Between the bearing and the index table of a wafer grinder sits a ring that drives the table and gives it three exact stops. Heights count from the bearing ring's upper face: that ring is 714 mm outside, with twelve M12 threads on 680 mm; the table's foot rests at 60 mm, has a 656 mm bore 5 mm deep, and sends down twelve M12 screws on the same circle, 15° further round; a module 4 pinion with 21 teeth runs 420 mm from the axis, from -3 to 27 mm; and at 45 mm a radial pin enters one of three 22 x 16 mm bushes, 120° apart and each in line with a bearing thread, with a 12 x 4 mm coded tag 4° anticlockwise of it, seen from above. The drive peaks at 1000 N m on the table, teeth are greased inside a guard of 387 mm radius, and 30 rings are needed a year.

The centre distance fixes the teeth: 2 x 420 / 4 - 21 = 189. A third of a turn is then 63 teeth, exactly three turns of the pinion. At peak torque the tooth force is 1000 / 0.378 = 2650 N, and the root sees 2650 / (30 x 4 x 0.47) = 47 MPa. The teeth are induction hardened against wear, which 42CrMo4 allows.

Above the teeth the rim is 740 mm, smaller than their 746 mm root circle, so the hob runs out freely. This plain rim takes the three bush bores and the tag pockets.

A 3 mm lip of 714.06 mm bore centres the ring on the bearing, and a 655.94 mm spigot centres the table. Both are ground after hardening, and so are the faces at 0 and 60 mm, flat and parallel, so that distortion does not reach the table. The screws into the bearing are sunk 15 mm, which keeps their 12 mm heads below the table's foot. A rolled ring is the blank, as a disc would mostly become chips.

The part in build123d (millimetres):

```python
"""Ring gear."""

import math
from build123d import *

CLEAR = {3: 3.4, 4: 4.5, 5: 5.5, 6: 6.6, 8: 9, 10: 11, 12: 13.5, 16: 17.5}
SINK = {5: 10, 6: 11, 8: 14, 10: 17.5, 12: 20, 16: 26}
SHARP = (0, 0)
EDGE = (0.5, 0.5)
BEVEL = (1, 1)
ROOT_RADIUS = 0.8  # inside corners of what is quenched
TAG_D = 12
TAG_T = 4
BED_Z = 800
RING_SPLIT = 644
RING_D = 714
RING_H = 56
RING_OUTER_PCD = 680
DEEP = {3: 10, 4: 10, 5: 14, 6: 15, 8: 22, 10: 25, 12: 30, 16: 33, 20: 45}  # blind tapped holes
MODULE = 4
GEAR_TEETH = 189
BACKLASH = 0.12
GEAR_Z, GEAR_FACE, GEAR_H, GEAR_RIM, GEAR_LIP, TABLE_SPIGOT = BED_Z + RING_H, 30, 60, 740, 3, 656
PIN_ANGLE = 330
PIN_Z = 901
PIN_SOCKET = 17
SOCKET_BUSH = 22
TAG_ANGLE = 4
STATIONS = (-90, 30, 150)


def circle(pcd, count, start=0.0):
    """Points evenly spaced on a pitch circle."""
    return [polar(pcd / 2, start + 360 * k / count) for k in range(count)]


def polar(radius, angle):
    return (radius * math.cos(math.radians(angle)), radius * math.sin(math.radians(angle)))


GEAR_SCREWS = circle(RING_OUTER_PCD, 12)
TABLE_SCREWS = circle(RING_OUTER_PCD, 12, 15)
CUT = Mode.SUBTRACT
ORIGIN = ((0, 0),)


def radial(angle, z=0.0):
    """The plane whose normal points outward at this angle and height."""
    return Plane((0, 0, z), x_dir=(*polar(1, angle + 90), 0), z_dir=(*polar(1, angle), 0))


def boss(d, z0, z1, at=ORIGIN, plane=Plane.XY, mode=Mode.ADD):
    with BuildSketch(plane.offset(z0)) as outline:
        with Locations(*at):
            Circle(d / 2)
    extrude(outline.sketch, z1 - z0, dir=plane.z_dir, mode=mode)


def holes(d, z0, z1, at=ORIGIN, plane=Plane.XY):
    boss(d, z0, z1, at, plane, CUT)


def counterbores(size, mouth, seat, end, at, plane=Plane.XY):
    """Holes for cap screws whose heads bear at seat."""
    holes(SINK[size], mouth, seat, at, plane)
    holes(CLEAR[size], seat, end, at, plane)


def turned(*profile, mode=Mode.ADD):
    """Revolves a closed profile of (diameter, z) about z."""
    with BuildSketch(Plane.XZ) as section:
        Polygon(*[(d / 2, z) for d, z in profile], align=None)
    revolve(section.sketch, Axis.Z, mode=mode)


def contour(start, *steps, bore=False):
    """A turned outside or bore as (diameter, z), rising from z = start by steps of (diameter, z at its end, corner); a step's outer corners are broken."""
    points, out = [], -1 if bore else 1
    for k, (d, end, *corner) in enumerate(steps):
        for neighbour, z, way in ((k - 1, start, 1), (k + 1, end, -1)):
            across, along = corner[0] if corner else EDGE
            drop = out * (d - steps[neighbour][0]) / 2 if 0 <= neighbour < len(steps) else d
            across = drop if across and drop < across + 0.5 else across
            points += [(d - 2 * out * across, z), (d, z + way * along)][::way] if across > 0 else [(d, z)]
        start = end
    return [p for k, p in enumerate(points) if k == 0 or math.dist(p, points[k - 1]) > 1e-6]


def lathed(outside, bore=(), mode=Mode.ADD):
    """Revolves what lies between an outside contour and a bore, or the axis."""
    turned(*outside, *(bore[::-1] or [(0, outside[-1][1]), (0, outside[0][1])]), mode=mode)


def round_roots(piece, roots):
    """Fillets the inside corners of a turned piece, each given as (diameter, z)."""
    at_root = lambda edge: any(math.dist((2 * edge.radius, *edge.arc_center), (d, 0, 0, z)) < 0.01 for d, z in roots)
    fillet(piece.edges().filter_by(GeomType.CIRCLE).filter_by(at_root), ROOT_RADIUS)


def gear_outline(teeth, z):
    """Involute teeth of 20 degrees with the root fillet of an ISO 53 rack, the first centred on +x."""
    pressure, heel = math.radians(20), 0.38 * MODULE
    pitch = MODULE * teeth / 2
    base, root, tip = pitch * math.cos(pressure), pitch - 1.25 * MODULE, pitch + MODULE
    low = max(base, root + 0.7 * heel)

    def half(r):
        roll = math.acos(base / r)
        return math.degrees((math.pi * MODULE / 2 - BACKLASH) / (2 * pitch) + math.tan(pressure) - pressure - math.tan(roll) + roll)

    foot = min(half(low) + math.degrees(max(0.95 * heel, 0.85 * (low - root)) / root), 176 / teeth)
    tooth = [Edge.make_three_point_arc(polar(tip, -half(tip)), polar(tip, 0), polar(tip, half(tip))),
             Edge.make_three_point_arc(polar(root, foot), polar(root, 180 / teeth), polar(root, 360 / teeth - foot))]
    for side in (-1, 1):
        flank = [(low, pitch, tip)] if low > base else [(low, (low + pitch) / 2, pitch), (pitch, (pitch + tip) / 2, tip)]
        tooth += [Edge.make_three_point_arc(*[polar(r, side * half(r)) for r in arc]) for arc in flank]
        tooth.append(Edge.make_tangent_arc(polar(root, side * foot), polar(1, side * (foot - 90)), polar(low, side * half(low))))
    return Pos(0, 0, z) * Face(Wire([e.rotate(Axis.Z, 360 * k / teeth) for k in range(teeth) for e in tooth]))


RING_GEAR_OUTSIDE = contour(-GEAR_LIP, (MODULE * (GEAR_TEETH + 2), GEAR_FACE - GEAR_LIP, SHARP), (GEAR_RIM, GEAR_H, BEVEL), (TABLE_SPIGOT - 0.06, GEAR_H + 4, BEVEL))
GEAR_STEP = (GEAR_RIM, GEAR_FACE - GEAR_LIP)
RING_GEAR_BORE = contour(-GEAR_LIP, (RING_D + 0.06, 0), (RING_SPLIT + 2, GEAR_H + 4), bore=True)
PIN_SOCKETS, GEAR_SCREW_SINK = [radial(PIN_ANGLE + a - STATIONS[0], PIN_Z - GEAR_Z) for a in STATIONS], 15
TAG_POCKETS, TAG_SEAT = [radial(PIN_ANGLE + TAG_ANGLE + a - STATIONS[0], PIN_Z - GEAR_Z) for a in STATIONS], TAG_D + 0.1  # each tag names the chuck that is at the load station

with BuildPart() as gear:
    extrude(gear_outline(GEAR_TEETH, -GEAR_LIP), GEAR_FACE, dir=(0, 0, 1))
    lathed(RING_GEAR_OUTSIDE[2:])
    round_roots(gear, [GEAR_STEP])
    lathed(RING_GEAR_BORE, mode=CUT)
    counterbores(12, GEAR_H, GEAR_H - GEAR_SCREW_SINK, 0, GEAR_SCREWS)
    holes(12, GEAR_H - DEEP[12], GEAR_H, TABLE_SCREWS)
    for socket in PIN_SOCKETS:
        holes(SOCKET_BUSH, GEAR_RIM / 2 - PIN_SOCKET, GEAR_RIM / 2, plane=socket)
    for pocket in TAG_POCKETS:
        holes(TAG_SEAT, GEAR_RIM / 2 - TAG_T, GEAR_RIM / 2, plane=pocket)

result = gear.part
```
